Backbone of a 160 g folding quadcopter; 60,000 a year. Datum: x across, y rearward from centre, z up from the ground.
- Upper shell: seam z 14.4. Its bosses, for 1.7 mm screws from below, end at z 21.5 over the pivots and (±35, ±42.5), and at z 28 over (±24, −10).
- Four arms: 6.6 mm bores, z 16 to 24.8, at (±47.3, ±55.1). Their notched 11.4 mm hubs must be stopped and held open, and held folded.
- Knock: 15 N downward, 37 mm from a pivot.
- Battery, from the tail: 30.7 × 11.7 mm at y −16, 32.4 × 12.8 at y 63, centre z 11.6; front corner at +x cut back 3.1 × 7.5. Barb: 8 mm wide, at y 60.2. Upturned, it must miss contact blades ending at y −11.6.
- Flight board: z 23.6, screws (±13.5, −34.5 and 38.5). Under it hangs the battery header, 13 mm wide, y −21.1 to −16.1, down to z 8.6, its blades at x ±3; it must be backed both ways.
- Camera housing: under z 13, screws (±21.5, −51 and −27.5).
- Nose frame: back at y −57.6.
- Rear feet.

The pivots decide this part. A knock gives 15 × 37 = 555 N·mm, so each arm turns on a 6.4 mm post standing on a 1.4 mm floor. The post is hollow for the screw's head. Even if it took the whole moment at its foot, it would see 555 / 22.6 = 25 MPa, which ABS bears.

The post's top is a socket for the upper shell's boss, with 0.35 mm of play because two mouldings never match exactly over four pivots.

A leaf 10.5 mm long, moulded in a slot of the floor, drops a wedge into the hub's notches, and a lug at the post's foot stops the open arm. Neither adds a part.

The shell is injection moulded, parted at the seam, with one slide for the battery tunnel. The tunnel widens by 0.6° a side so that the slide draws. A step in its front corner at +x ends at y −8.7, 3 mm before the blades' tips, and stops an upturned battery there.

CAD program (build123d, mm):

```python
"""Lower shell."""

from math import atan2, cos, radians, sin, tan
from build123d import *

ROTOR_X = 80
ROTOR_Y = 72.5
ARM_ANGLE = 28
ARM_LENGTH = 37
PIVOT_X = ROTOR_X - ARM_LENGTH * cos(radians(ARM_ANGLE))
PIVOT_Y = ROTOR_Y - ARM_LENGTH * sin(radians(ARM_ANGLE))
CORNERS = {"front right": (1, -1), "rear left": (-1, 1), "front left": (-1, -1), "rear right": (1, 1)}
WALL = 1.0
SKIN = 1.2
DRAFT = 1.0
PLAY = 0.15
SLIT = 1.0
COVE = 0.6
ROOT = 0.3
PILOT = 1.35
CLEAR = 1.9
HEAD_BORE = 3.7
BOSS_D = 4.0
SMALL_PILOT = 1.1
SEAM = 14.4
NOSE_Y, SEAT_BACK, TAIL_Y = -65, -57.6, 63
HULL = [(17, NOSE_Y, 8), (30.6, SEAT_BACK, 2), (31.8, -34, 30), (32.8, -3, 6), (28.8, 5, 2), (31.3, 24, 20), (29, 48, 20), (26.5, TAIL_Y, 5)]
SHELL_SCREWS, SHELL_BOSS_Z = [(-24, -10), (24, -10)], 28
SHOULDER = [(-27, -11.2, 2), (1.4, -8.1, 5), (6.8, -3.6, 5)]
SILL, SILL_HEIGHT = [(-12.7, 8.3, 0), (-1.6, 7.15, 0), (-1.6, 8.25, 0), (-12.7, 9.4, 0)], 1.2  # the rim of the floor, under the upper shell's opening for the arm
STUD_AT, STUD_D = (-5.7, 6.9), 2.8  # the small boss behind that rim, under the folded arm
STOP_Y, STOP_REACH = 2.6, 6.6  # the face where the open arm's heel meets the lug at the foot of its post
POST_D, POST_SEAT, POST_TOP, COLLAR_D = 6.4, 21.5, 25.9, 8.4  # the post passes through the arm and ends in the upper shell's collar
SHELL_PLAY, SHELL_CLEAR = 0.35, 2.1  # on the diameter of collars and sockets, and the shell screws' holes (ISO 273 coarse): the shells' pivots stray by 0.26 over the diagonal
STAY_D, STAY_AT = 5.9, (-12.3, 12.6)  # a second screw closes each shoulder beside the arm's opening, and holds the root of its detent
SPRING_T, SPRING_TIP_T, SPRING_LENGTH, SPRING_TOP, SPRING_FACE = 2.1, 1.3, 10.5, 22.4, 6.6
DETENT = 1.1
NOSE_R = 0.5
HOLD_RAMP = 55
RELEASE_RAMP = 20
FLOOR = SEAM - 1.4  # thicker than the skin: it carries the pivots
BAY_Z, BAY_FRONT, BAY_W, BAY_H, BAY_DRAFT = 11.6, -16, 31.2, 11.9, 0.6
KEY_W, KEY_LENGTH = 3, 7.3  # a step in one corner of the tunnel stops an upturned battery 3 mm short of the blades
BELLY_FRONT, REAR_FOOT = -22.5, (13, 48)
VENT_PITCH, VENT_ROWS = 4, (2, 20, 38)
FLOOR_WINDOWS, ROOF_WINDOWS = [(16, -53.5, -38), (10.5, -35.5, -25.5)], [(11.5, -6, 24), (11, 27, 58)]
SEAT_FRONT = -62.5
CHIN_SCREWS = [(x, y) for x in (-21.5, 21.5) for y in (-51, -27.5)]
BEAM_BOTTOM = 16
HUB_D = 11.4
CATCH_W = 8
CATCH_Y = 60.2
CATCH_PLAY = 0.4
BLADE_PITCH = 6
HEADER_W = 13
BOARD_Z = 23.6
BOARD_SCREWS = [(x, y) for x in (-13.5, 13.5) for y in (-34.5, 38.5)]
BOARD_RESTS = [(-13.5, 4), (13.5, 4)]


def lean(height, draft=DRAFT):
    return abs(height) * tan(radians(draft))


def about_y(half):
    """A whole outline from its right half."""
    return [*half, *((-x, y, r) for x, y, r in reversed(half))]


def about_x(half):
    """A whole outline from its -y half."""
    return [*half, *((x, -y, r) for x, y, r in reversed(half))]


def oblong(x0, x1, y0, y1, r=0):
    return [(x0, y0, r), (x1, y0, r), (x1, y1, r), (x0, y1, r)]


def outline(corners, z, inset=0, tilt=(0, 0)):
    """The wire through counter-clockwise corners (x, y, radius), set in by inset, at height z, tilted about x and y."""
    ends, edges = [], []
    for k, (x, y, r) in enumerate(corners):
        here = Vector(x, y)
        a, b = (here - Vector(*corners[k - 1][:2])).normalized(), (Vector(*corners[(k + 1) % len(corners)][:2]) - here).normalized()
        turn, inward = atan2(a.cross(b).Z, a.dot(b)), Vector(-a.Y - b.Y, a.X + b.X).normalized()
        here, side = here + inward * (inset / cos(turn / 2)), 1 if turn > 0 else -1
        r = max(r - side * inset, 0.2) if r else 0
        run = r * tan(abs(turn) / 2)
        ends.append((here - a * run, here + inward * (side * r * (1 / cos(turn / 2) - 1)), here + b * run, r))
    for k, (start, middle, end, r) in enumerate(ends):
        edges.append(Edge.make_line(ends[k - 1][2], start))
        if r:
            edges.append(Edge.make_three_point_arc(start, middle, end))
    return Wire(edges).moved(Location((0, 0, z), (*tilt, 0)))


def stack(corners, *levels):
    """A solid through one outline at several levels (z, inset[, tilt]): drafted walls and their chamfers."""
    return Solid.make_loft([outline(corners, *level) for level in levels], ruled=True)


def drafted(corners, z0, z1, inset=0, draft=DRAFT):
    """A prism that narrows from z0 toward z1."""
    return stack(corners, (z0, inset), (z1, inset + lean(z1 - z0, draft)))


def turned(profile, at=(0, 0)):
    """A solid of revolution about z from (radius, z) points."""
    face = Face(Wire.make_polygon([(r, 0, z) for r, z in profile]))
    return Solid.revolve(face, 360, Axis.Z).moved(Location((*at, 0)))


def peg(d, z0, z1, at=(0, 0), draft=DRAFT):
    """A boss or a core pin, d across at z0, that narrows toward z1."""
    return turned([(0, z0), (d / 2, z0), (d / 2 - lean(z1 - z0, draft), z1), (0, z1)], at)


def pilot(z0, z1, at=(0, 0), d=PILOT, draft=0.6):
    """The hole for a thread-forming screw, or without draft for a pressed shaft, with its lead-in at z0."""
    way, taper = 1 if z1 > z0 else -1, lean(z1 - z0, draft) / 2
    return turned([(0, z0), (d / 2 + 0.25, z0), (d / 2 + taper, z0 + way * 0.25), (d / 2 - taper, z1), (0, z1)], at)


def screw_well(z0, z1, at=(0, 0), bore=HEAD_BORE, clear=CLEAR):
    """The counterbore from z0 down to a screw head's seat at z1, and the clearance hole beyond."""
    way = 1 if z1 > z0 else -1
    return turned([(0, z0), (bore / 2 + lean(z1 - z0, 0.6), z0), (bore / 2, z1), (clear / 2, z1), (clear / 2, z1 + way * 2), (0, z1 + way * 2)], at)


def roots(part, z):
    """The edges in which the last feature meets the face at height z."""
    return part.edges(Select.NEW).filter_by(Plane.XY).filter_by_position(Axis.Z, z - 0.01, z + 0.01)


def both_sides(shape):
    return [shape, shape.mirror(Plane.YZ)]


def four_corners(shape):
    """Copies at all four pivots of a shape that is drawn for the front right one."""
    return [*both_sides(shape), *both_sides(shape.mirror(Plane.XZ))]


PIVOT_PLACE = Location((PIVOT_X, -PIVOT_Y, 0))
SHOULDER_PLACE = PIVOT_PLACE * Rot(Z=-ARM_ANGLE)
STAYS = [(sx * (PIVOT_X + STAY_AT[0]), sy * (PIVOT_Y - STAY_AT[1])) for sx, sy in CORNERS.values()]


def bay_half(y):
    """Half the width and half the height of the battery tunnel at y."""
    return BAY_W / 2 + lean(y - BAY_FRONT, BAY_DRAFT), BAY_H / 2 + lean(y - BAY_FRONT, BAY_DRAFT)


BAY_ROOF, BAY_KEEL = (BAY_Z + way * (bay_half(TAIL_Y)[1] + SKIN + 0.1) for way in (1, -1))


def tunnel(end=TAIL_Y + 1):
    """The battery's room, which a slide forms."""
    ends = [outline(oblong(-w, w, BAY_Z - h, BAY_Z + h, 0.8), -y).rotate(Axis.X, 90) for y in (BAY_FRONT, end) for w, h in [bay_half(y)]]
    key = drafted(oblong(BAY_W / 2 - KEY_W, BAY_W, 0, 2 * BAY_Z), -BAY_FRONT + 0.5, -BAY_FRONT - KEY_LENGTH, draft=BAY_DRAFT)
    return Solid.make_loft(ends, ruled=True) - along_y(key)


def rounded_tunnel():
    """The tunnel with its blind end rounded, except where the header's pocket opens into it."""
    room, half = tunnel().solid(), HEADER_W / 2 + 2 * PLAY
    square = room & drafted(oblong(-half, half, BAY_FRONT - 1, BAY_FRONT + 1), BAY_KEEL, BAY_ROOF, draft=0)
    return room.fillet(COVE, room.edges().filter_by_position(Axis.Y, BAY_FRONT - 1, BAY_FRONT + KEY_LENGTH + 1)) + square


def roof_openings():
    """The pocket that backs the battery header both ways, the notch for its blades, and two windows in the tunnel's roof."""
    half, blades, top = HEADER_W / 2 + PLAY, BLADE_PITCH / 2 + 0.8, BAY_ROOF + 1
    pocket = drafted(oblong(-half, half, BELLY_FRONT + SKIN + 0.2, BAY_FRONT + 0.05), BAY_Z - BAY_H / 2 + 0.1, top, draft=-0.6)
    notch = drafted(oblong(-blades, blades, BAY_FRONT - 1, BAY_FRONT + 5), BAY_Z, top, draft=-DRAFT)
    return [pocket, notch, *(drafted(oblong(-x, x, y0, y1, 3), BAY_Z + BAY_H / 2 - 0.5, top, draft=-DRAFT) for x, y0, y1 in ROOF_WINDOWS)]


def belly_openings():
    """Vents, and the window that the battery's latch catches in."""
    top = BAY_Z - BAY_H / 2 + 0.5
    vents = [drafted(oblong(x - 0.9, x + 0.9, y - 7, y + 7, 0.8), BAY_KEEL - 1, top) for x in range(-2 * VENT_PITCH, 3 * VENT_PITCH, VENT_PITCH) for y in VENT_ROWS]
    return [*vents, drafted(oblong(-CATCH_W / 2 - 0.6, CATCH_W / 2 + 0.6, CATCH_Y - 4.5, CATCH_Y + CATCH_PLAY), BAY_KEEL - 1, top, draft=0)]


SPRING_BACK, SPRING_END = SPRING_FACE + SPRING_T, -2
NOSE_APEX = HUB_D / 2 - DETENT - 0.2  # the nose's rounding and draft take up the 0.2


def wedge(apex, y, radius, far):
    """Three corners of the nose or of a notch: the gentle ramp, its apex, and the steep ramp out to the radius far."""
    return [(-apex + (SPRING_END - y) * tan(radians(RELEASE_RAMP)), SPRING_END, 0), (-apex, y, radius), (-far, y + (far - apex) / tan(radians(HOLD_RAMP)), 0)]


def spring_slot():
    """The opening in the floor that frees the leaf."""
    back, tip, end = SPRING_BACK + SLIT, NOSE_APEX + 0.2 - SLIT, SPRING_END - SLIT
    return [(0.7 - back, end, 1), (-tip - 0.6, end, 1), (-tip, 0, 3), (-tip - 0.7, 2.5, 3), (-tip - 0.7, SPRING_LENGTH, 0), (-back, SPRING_LENGTH, 0)]


def detent_spring():
    """A tapered leaf on a block. It is drawn as moulded, 0.35 mm deep in the hub: its steep ramp presses the open arm on its stop, its gentle one the folded arm."""
    neck = SPRING_FACE - 0.5
    plan = [*wedge(NOSE_APEX, 0, NOSE_R, neck), (-SPRING_FACE, SPRING_LENGTH + 0.3, 0), (-SPRING_BACK, SPRING_LENGTH + 0.3, 0), (-neck - SPRING_TIP_T, 1, 0), (-neck - 0.6, SPRING_END, 0)]
    lead_in = turned([(0, SPRING_TOP - 1.3), (NOSE_APEX, SPRING_TOP - 1.3), (HUB_D / 2 - 0.2, SPRING_TOP + 0.1), (0, SPRING_TOP + 0.1)])
    block = oblong(STAY_AT[0] + STAY_D / 2 - 0.7, -SPRING_FACE + 0.15, SPRING_LENGTH + 0.05, SPRING_LENGTH + 2.8)
    return [drafted(plan, FLOOR, SPRING_TOP, draft=0.6) - lead_in, drafted(block, SEAM - 0.5, POST_SEAT - 0.1, draft=0.6)]


def along_y(shape):
    """Stands a shape that is drawn with its x and y across the nose, and its z pointing forward."""
    return shape.rotate(Axis.X, 90)


edge = (SEAM, 0), (FLOOR, 0.12)
wide = [bay_half(y)[0] + SKIN + 0.17 for y in (BAY_FRONT, TAIL_Y)]
front, step = BAY_FRONT - SKIN - 0.15, wide[0] - KEY_W
belly = about_y([(HEADER_W / 2 + SKIN + 0.4, BELLY_FRONT, 1), (HEADER_W / 2 + SKIN + 0.4, front, 0.8), (wide[0], front, 1), (wide[1], TAIL_Y, 0)])
belly[2:3] = [(step, front, 1), (step, front + KEY_LENGTH, 0.8), (bay_half(front + KEY_LENGTH)[0] + SKIN + 0.17, front + KEY_LENGTH, 1)]
foot, top, socket = BEAM_BOTTOM - 0.05, POST_D / 2 - lean(POST_TOP - BEAM_BOTTOM, 0.6), (BOSS_D - 0.2 + SHELL_PLAY) / 2
post = turned([(0, SEAM - 0.5), (COLLAR_D / 2, SEAM - 0.5), (COLLAR_D / 2 - 0.05, foot), (POST_D / 2 + 0.3, foot), (POST_D / 2, foot + 0.3), (top, POST_TOP - 0.25), (top - 0.25, POST_TOP),
               (socket + 0.25, POST_TOP), (socket, POST_TOP - 0.25), (socket - lean(POST_TOP - POST_SEAT), POST_SEAT), (0, POST_SEAT)])
lug = drafted([(0, -3, 0), (4.4, -4.6, 0), (STOP_REACH, -2, 0), (STOP_REACH, STOP_Y - 0.02, 0), (0, STOP_Y - 0.02, 0)], SEAM - 0.5, BEAM_BOTTOM - 0.1, draft=0.6)
sill = drafted(SILL, SEAM - 0.5, SEAM + SILL_HEIGHT) + peg(STUD_D, SEAM - 0.5, SEAM + SILL_HEIGHT, STUD_AT) - peg(SMALL_PILOT, BEAM_BOTTOM, SEAM + 0.2, STUD_AT)
lip = [(HULL[2][0] - 2.4, -30, 0), (HULL[2][0] - 1.25, -30, 0), (HULL[3][0] - 1.5, -7, 0), (HULL[3][0] - 2.65, -7, 0)]
with BuildPart() as shell:
    add([stack(about_y(HULL), *edge), *four_corners(stack(about_x(SHOULDER), *edge).moved(SHOULDER_PLACE))])
    add(stack(oblong(-HULL[1][0], HULL[1][0], SEAT_FRONT, SEAT_BACK + 2, 1), *edge))
    add(stack(belly, (BAY_KEEL, 0.7), (BAY_KEEL + 0.6, 0.17), (FLOOR + 0.5, 0), (BAY_ROOF - 0.6, 0.1), (BAY_ROOF, 0.6)))
    fillet((roots(shell, FLOOR) + roots(shell, SEAM)).filter_by_position(Axis.Y, BELLY_FRONT - 1, TAIL_Y - 1), COVE)
    add([rounded_tunnel(), *roof_openings(), *belly_openings()], mode=Mode.SUBTRACT)
    add(both_sides(drafted(oblong(REAR_FOOT[0] - 1, REAR_FOOT[0] + 1, REAR_FOOT[1] - 6, REAR_FOOT[1] + 6, 0.9), BAY_KEEL + 0.3, 0, draft=3)))
    fillet(roots(shell, BAY_KEEL), COVE)
    # the shell's screw bosses and lips, the posts of the flight board, the bosses of the camera housing, and the ribs behind the nose frame
    add([*(peg(STAY_D, SEAM - 0.5, POST_SEAT, at, 0.6) for at in STAYS), *(peg(POST_D, SEAM - 0.5, SHELL_BOSS_Z, at) for at in SHELL_SCREWS),
         *(peg(BOSS_D if (x, y) in BOARD_SCREWS else 2.4, SEAM - 0.5 if y < BAY_FRONT else BAY_Z + bay_half(y)[1] + WALL / 2, BOARD_Z, (x, y)) for x, y in BOARD_SCREWS + BOARD_RESTS),
         *(peg(BOSS_D, SEAM - 0.5, FLOOR + 5.6, at) for at in CHIN_SCREWS)])
    fillet(roots(shell, SEAM) + roots(shell, BAY_ROOF), ROOT)
    add([*both_sides(drafted(lip, SEAM - 0.5, SEAM + 1.5)), *both_sides(drafted(oblong(17, 18.2, SEAT_BACK + 0.05, SEAT_BACK + 4), SEAM - 0.5, SEAM + 4))])
    # pivots, with their stops and detents
    add([copy for part in (post, lug, sill.solid()) for copy in four_corners(part.moved(SHOULDER_PLACE))])
    add(four_corners(drafted(spring_slot(), FLOOR - 1, BEAM_BOTTOM + 1, draft=0).moved(PIVOT_PLACE)), mode=Mode.SUBTRACT)
    add([copy for part in detent_spring() for copy in four_corners(part.moved(PIVOT_PLACE))])
    add([*four_corners(screw_well(FLOOR - 1, POST_SEAT - 1.2, clear=SHELL_CLEAR).moved(SHOULDER_PLACE)), *(screw_well(FLOOR - 1, POST_SEAT - 1.2, at, clear=SHELL_CLEAR) for at in STAYS)], mode=Mode.SUBTRACT)
    add([screw_well(FLOOR - 1, SHELL_BOSS_Z - 1.2, at, clear=SHELL_CLEAR) for at in SHELL_SCREWS], mode=Mode.SUBTRACT)
    add([*(pilot(BOARD_Z, BOARD_Z - 4.7, at) for at in BOARD_SCREWS), *(pilot(FLOOR, FLOOR + 4.6, at) for at in CHIN_SCREWS)], mode=Mode.SUBTRACT)
    # the way of the camera's leads
    add([drafted(oblong(-x, x, y0, y1, 2), FLOOR - 1, SEAM + 1, draft=0) for x, y0, y1 in FLOOR_WINDOWS], mode=Mode.SUBTRACT)

result = shell.part
```
